- Water cylinder that makes a robotic fish dive and surface. Yearly need: five.
- Datum: z from the open mouth, along the axis.
- Piston: 49.8 diameter with a 3 mm O-ring in a groove of 44.7. The ring's middle travels from z 8.5 to 88.5, and the crown reaches z 96. About 12% squeeze is wanted.
- Front support: a socket of 58.3 that holds the first 6 mm.
- Rear support: a socket of 58.3 from z 100 to 103, then a 49 hole.
- The supports are drawn together by up to 0.2.
- Tie sleeves run alongside, 31 from the axis.
- Hose elbow: M5 thread in the closed end, on the upper side.
- Water inside at up to 0.02 MPa, air outside. The piston has to glide without grease washing out, and air must leave on a full stroke.

Acetal slides well against rubber, hardly swells in water and turns to a good bore, so it needs no liner or coating. The 50 mm bore on a 44.7 groove leaves 2.65 for the 3 mm ring, a squeeze of 12%.

The outside is 58, which leaves 2 to the tie sleeves and a wall of 4. Drawn together by 0.2 over 103, it sees at most 0.2/103 · 2,800 ≈ 5 MPa, which acetal carries.

The bore is 98 deep, 2 beyond the crown's last place, so little water or air stays behind. The mouth opens to 52 to lead the ring in. The end is 10 thick for the M5 thread, which sits 14 up and 14 to the side, high enough for a full stroke to drive out nearly all the air. The last 5 mm is stepped down to 48.4 and enters the rear hole, so the shoulder takes the clamping.

The part in OpenSCAD (millimetres):

```openscad
// Cylinder.

$fn = 96;
eps = 0.01;

BORE = 50;
CYLINDER_D = 58;
CYLINDER_L = 108;
CYLINDER_END = 10;
SADDLE_BORE = BORE - 1;
CYLINDER_STEP = 5;  // the closed end is stepped to enter the rear support's hole, SADDLE_BORE
CYLINDER_SPIGOT = SADDLE_BORE - 0.6;
WATER_PORT = [-14, 14];  // high, so that a full stroke drives the air out

floor_z = CYLINDER_L - CYLINDER_END;
step = CYLINDER_L - CYLINDER_STEP;
spigot = CYLINDER_SPIGOT;

// A turned piece, from the [diameter, z] of its section.
module turned(profile) {
    rotate_extrude()
        polygon([for (p = profile) [p[0] / 2, p[1]]]);
}

difference() {
    turned([
        [BORE + 2, 0], [CYLINDER_D - 1, 0], [CYLINDER_D, 0.5],
        [CYLINDER_D, step - 0.5], [CYLINDER_D - 1, step], [spigot, step],
        [spigot, CYLINDER_L - 0.3], [spigot - 0.6, CYLINDER_L], [0, CYLINDER_L],
        [0, floor_z], [BORE, floor_z], [BORE, 2.5]
    ]);
    translate([WATER_PORT[0], WATER_PORT[1], floor_z - eps])
        cylinder(d = 5, h = CYLINDER_END + 2 * eps);
}
```
